This arm carries a robot vacuum's left drive wheel and its gears. Sizes in mm from the swing axis (back, up) and outboard from the motor's face.

- Motor: on the axis, inboard, 24.4 across, 30.8 long, two M3 holes 17 apart across the line to the first gear.
- Gear pins, 2 mm: (11.0, −8.6) and (25.2, 3.0). Axle: (49, −11), in an 8 × 16 × 5 bearing. Gear diameters 22.7, 29.6 and 45.9, between 1.9 and 10.1 outboard.
- A separate cover closes the gears outboard and holds the outer pivot and bearing.
- Wheel: 68 × 20, its middle 11.2 inboard.
- The well's inboard wall, 22.7 inboard, has a 27.9 bore on the axis. Its front wall is 15 ahead.
- Travel: 34 degrees down. Upper stop 14.2 up, above the axle.
- Spring: pulls backward with 11 N at (−6.8, 24.3).
- A switch lever needs a pin at (−10.5, 20.5).

Wheel load 15 N, peak torque 0.9 N m; hair and dust; 100,000 yearly.

Gear centres, motor and pivot all meet here, so one stiff moulding should hold them. I choose PA6 with 30% glass, injection moulded and parted at the gear case's rim.

The case is a tray with a 1.5 mm floor, open outboard, whose outline follows the gears. Four bosses take the cover's screws. The motor slides into a 26 mm long sleeve, and the outside of that sleeve is the inboard pivot, turning in the well's bore. Three ribs beside it bear on the well's wall and take side thrust.

The axle bearing sits in a round boss that reaches inboard into the hub, which shortens the wheel's overhang and makes hair take a longer way to the bearing. The case wall over the axle meets the upper stop directly. The case's lower front corner meets the well's front wall at 34 degrees, so the drop needs no separate stop. The fender that runs inboard from this corner stays 0.4 clear of that wall.

A horn above the pivot has a 2.4 mm hole for the spring's hook, and a pin beside it works the switch.

The model, in CadQuery:

```python
"""Left wheel arm."""

from math import acos, atan2, cos, degrees, dist, radians, sin, tan
import cadquery as cq

WALL, THIN, DRAFT = 2.0, 1.5, 0.6
PRESS = 0.08
PIN_PRESS = 0.02
LAND = 2.8  # the part of a moulded seat that has no draft
PILOT, BOSS = 1.8, 4.6  # for 2.2 thread-forming screws
COVE = 0.75
WHEEL_R = 34.0
PIVOT_Y, PIVOT_Z, ARM_X, ARM_DROP = -49.0, 45.0, 117.2, 34.0
ARM_DEPTH, SLEEVE_R, SLEEVE_L, ARM_BOTTOM = 10.3, 14.1, 26.0, -22.5
WHEEL_STAGES = [(0.5, 12, 44), (0.6, 13, 48), (0.8, 13, 56)]  # module, pinion, wheel
SHIFT, FIRST_GEAR_ANGLE = 0.25, -38.0
LEVEL_A = (1.9, 5.9)
ARM_SCREWS = [(-7.6, 7.6), (21.5, -20.0), (43.5, 15.5), (72.0, 2.0)]
HORN = (-6.8, 24.3)
HORN_R = 3.0
THRUST_RIBS, DROP_PIN = (25, -45, -100), (-10.5, 20.5)  # the ribs bear on the well's inboard wall; the pin reaches the drop switch in the last 7 degrees
WELL = (94.5, 132.3, -64.0, 39.5)
WHEEL_MOTOR = (24.4, 30.8, 2.0, 17.0)  # 370 size: diameter, length, shaft, hole spacing


def polar(r, angle, about=(0, 0)):
    return (about[0] + r * cos(radians(angle)), about[1] + r * sin(radians(angle)))


def heading(a, b):
    return degrees(atan2(b[1] - a[1], b[0] - a[0]))


def apex(a, ra, b, rb):
    """The point ra from a and rb from b, left of the line from a to b."""
    d = dist(a, b)
    return polar(ra, heading(a, b) + degrees(acos((ra * ra + d * d - rb * rb) / (2 * ra * d))), a)


def centres(stage):
    return stage[0] * (stage[1] + stage[2]) / 2


SIDES = (1, -1)
AXLE = (-PIVOT_Y, WHEEL_R - PIVOT_Z)  # gear centres in the arm, from its pivot
FIRST_GEAR = polar(centres(WHEEL_STAGES[0]), FIRST_GEAR_ANGLE)
SECOND_GEAR = apex(FIRST_GEAR, centres(WHEEL_STAGES[1]), AXLE, centres(WHEEL_STAGES[2]))
WHEEL_MOTOR_SCREWS = [polar(WHEEL_MOTOR[3] / 2, FIRST_GEAR_ANGLE + s * 90) for s in SIDES]


def rect(x0, x1, y0, y1, r=0.0, grow=0.0):
    """A rectangle between these limits, with corners of radius r, grown all round."""
    x0, x1, y0, y1 = x0 - grow, x1 + grow, y0 - grow, y1 + grow
    sketch = cq.Sketch().polygon([(x0, y0), (x1, y0), (x1, y1), (x0, y1), (x0, y0)])
    return sketch.vertices().fillet(r + grow) if r else sketch


def narrowing(z0, z1):
    """How far a drafted side leans in between these heights."""
    return abs(z1 - z0) * tan(radians(DRAFT))


def pad(start, end, z0, z1):
    """A solid with straight sides from one outline at z0 to another at z1."""
    return (
        cq.Workplane("XY")
        .placeSketch(start.moved(cq.Location((0, 0, z0))), end.moved(cq.Location((0, 0, z1))))
        .loft(ruled=True)
    )


def peg(at, z0, z1, d, draft=DRAFT):
    """A round of diameter d at z0, which narrows toward z1 by the draft."""
    base, way, h = cq.Vector(at[0], at[1], z0), cq.Vector(0, 0, 1 if z1 > z0 else -1), abs(z1 - z0)
    if draft:
        return cq.Solid.makeCone(d / 2, d / 2 - h * tan(radians(draft)), h, base, way)
    return cq.Solid.makeCylinder(d / 2, h, base, way)


def rod(at, z0, z1, d):
    return peg(at, z0, z1, d, 0)


def spun(profile, at=(0, 0)):
    """A profile of (radius, z) revolved about the upright through at."""
    return cq.Workplane("XZ").polyline(profile).close().revolve(360, (0, 0), (0, 1)).translate((at[0], at[1], 0))


def bearing_seat(at, z0, z1, d, fit=-PRESS):
    """A bore from z0 that leads in with draft, and fits over its last LAND."""
    way, r = 1 if z1 > z0 else -1, (d + fit) / 2
    return spun([(0, z0), (r + 0.4, z0), (r + 0.1, z0 + way * 0.3), (r, z1 - way * LAND), (r, z1), (0, z1)], at)


def pilot(at, tip, end, lead=0.3):
    """The cored hole of a boss, with a lead-in chamfer at its tip."""
    r = PILOT / 2
    return spun([(0, tip), (r + lead, tip), (r, tip - lead), (r - narrowing(tip, end), end), (0, end)], at)


def gear_room(stage, shift=-SHIFT):
    """The inside radius of a gear case round this stage's wheel."""
    return stage[0] * (stage[2] / 2 + 1 + shift) + 0.8


ARM_NOSE_V = ARM_BOTTOM + 1.8
ARM_NOSE = ((WELL[2] - 0.2 + 2 - PIVOT_Y - ARM_NOSE_V * sin(radians(ARM_DROP))) / cos(radians(ARM_DROP)), ARM_NOSE_V)
BEARING_688 = (8, 16, 5, 10.6, 12.4)
INNER_SEAT = THIN - BEARING_688[2]


def arm_body(z1, grow=0.0):
    """The arm's outline, at its size at ARM_DEPTH, carried down to z1 with draft."""
    discs = [
        ((0, 0), SLEEVE_R + 0.2),
        (FIRST_GEAR, gear_room(WHEEL_STAGES[0]) + THIN),
        (SECOND_GEAR, gear_room(WHEEL_STAGES[1]) + THIN),
        (AXLE, gear_room(WHEEL_STAGES[2]) + THIN),
    ]
    if grow > -1:
        discs += [(p, BOSS / 2 + 0.6) for p in ARM_SCREWS[2:]]
    limits = (ARM_NOSE[0] - 2, 30, ARM_BOTTOM - 0.2, -4, 2)
    body = pad(rect(*limits, grow), rect(*limits, grow - narrowing(ARM_DEPTH, z1)), ARM_DEPTH, z1)
    for at, r in discs:
        body = body.union(peg(at, ARM_DEPTH, z1, 2 * (r + grow)))
    return body


def arm_sleeve():
    """The motor's sleeve, with the round at its root."""
    reach = SLEEVE_R + 0.5
    return (
        cq.Workplane(obj=rod((0, 0), 0, THIN, 2 * (SLEEVE_R + WALL)))
        .union(peg((0, 0), 0, -SLEEVE_L, 2 * SLEEVE_R))
        .edges(cq.selectors.BoxSelector((-reach, -reach, -0.1), (reach, reach, 0.1), boundingbox=True))
        .fillet(COVE)
    )


def thrust_rib(angle):
    end = WELL[0] - 0.05 - ARM_X
    limits = (SLEEVE_R - 1, SLEEVE_R + 2.2, -1, 1)
    rib = pad(rect(*limits), rect(*limits, grow=-narrowing(0, end)), 0, end)
    return rib.rotate((0, 0, 0), (0, 0, 1), angle)


def fender_outline(d=0.0):
    """The fender's section, with every side moved in by d."""
    nose, k = ARM_NOSE[0] - 1.7, d * tan(radians(22.5))
    points = [
        (nose + d, -11 - d),
        (nose + d, ARM_BOTTOM + 1.5 + k),
        (nose + 1.4 + k, ARM_BOTTOM + 0.1 + d),
        (14 - d, ARM_BOTTOM + 0.1 + d),
        (14 - d, ARM_BOTTOM + 2.1 - d),
        (nose + 2 - d, ARM_BOTTOM + 2.1 - d),
        (nose + 2 - d, -11 - d),
    ]
    return cq.Sketch().polygon([*points, points[0]])


def make_wheel_arm_left():
    motor_d = WHEEL_MOTOR[0]
    arm = arm_body(0)

    # horn and drop pin
    horn = (
        cq.Workplane("XY", origin=(0, 0, ARM_DEPTH - 2.4))
        .polyline([(HORN[0] - 5, 8), (HORN[0] + 9, 11), (HORN[0] + HORN_R, HORN[1]), (HORN[0] - HORN_R, HORN[1])])
        .close()
        .extrude(2.4)
        .union(rod(HORN, ARM_DEPTH - 2.4, ARM_DEPTH, 2 * HORN_R))
    )
    arm = arm.union(horn)
    arm = arm.union(rod(DROP_PIN, ARM_DEPTH - 2.4, ARM_DEPTH, 5.2)).union(peg(DROP_PIN, ARM_DEPTH - 2.4, -0.7, 4))

    # gear case
    arm = arm.cut(arm_body(THIN, -THIN).faces("<Z").edges().fillet(COVE))

    # axle bearing's hub, with the round at its root
    hub_d = BEARING_688[1] + 3.4
    reach = hub_d / 2 + 0.3
    arm = (
        arm.union(peg(AXLE, 0, INNER_SEAT - 1.2, hub_d))
        .edges(
            cq.selectors.BoxSelector(
                (AXLE[0] - reach, AXLE[1] - reach, -0.1), (AXLE[0] + reach, AXLE[1] + reach, 0.1), boundingbox=True
            )
        )
        .fillet(COVE)
    )

    # ribs, bosses, sleeve and fender
    for a in THRUST_RIBS:
        arm = arm.union(thrust_rib(a))
    for p in ARM_SCREWS:
        arm = arm.union(peg(p, ARM_DEPTH, 1, BOSS, -DRAFT))
    for p in (FIRST_GEAR, SECOND_GEAR):
        arm = arm.union(rod(p, 1, LEVEL_A[0] - 0.1, 5))
    arm = arm.union(arm_sleeve().intersect(arm_body(-SLEEVE_L)))
    fender_end = WELL[0] + 1.8 - ARM_X
    arm = arm.union(pad(fender_outline(), fender_outline(narrowing(0, fender_end)), 0, fender_end))

    # motor and axle bearing
    motor = cq.Workplane(obj=peg((0, 0), 0, -SLEEVE_L, motor_d + 0.2, -DRAFT)).faces(">Z").edges().fillet(COVE)
    arm = arm.cut(motor).cut(rod((0, 0), 0, THIN, 6.6))
    arm = arm.cut(bearing_seat(AXLE, THIN, INNER_SEAT, BEARING_688[1]))
    arm = arm.cut(rod(AXLE, INNER_SEAT, -6, BEARING_688[4] + 0.6))

    # screws and gear pins
    for p in WHEEL_MOTOR_SCREWS:
        arm = arm.cut(rod(p, 0, THIN, 3.3))
    for p in (FIRST_GEAR, SECOND_GEAR):
        arm = arm.cut(rod(p, 0, LEVEL_A[0], 2 - PIN_PRESS))
    for p in ARM_SCREWS:
        arm = arm.cut(pilot(p, ARM_DEPTH, THIN))
    return arm.cut(rod(HORN, 0, ARM_DEPTH, 2.4))


result = make_wheel_arm_left()
```
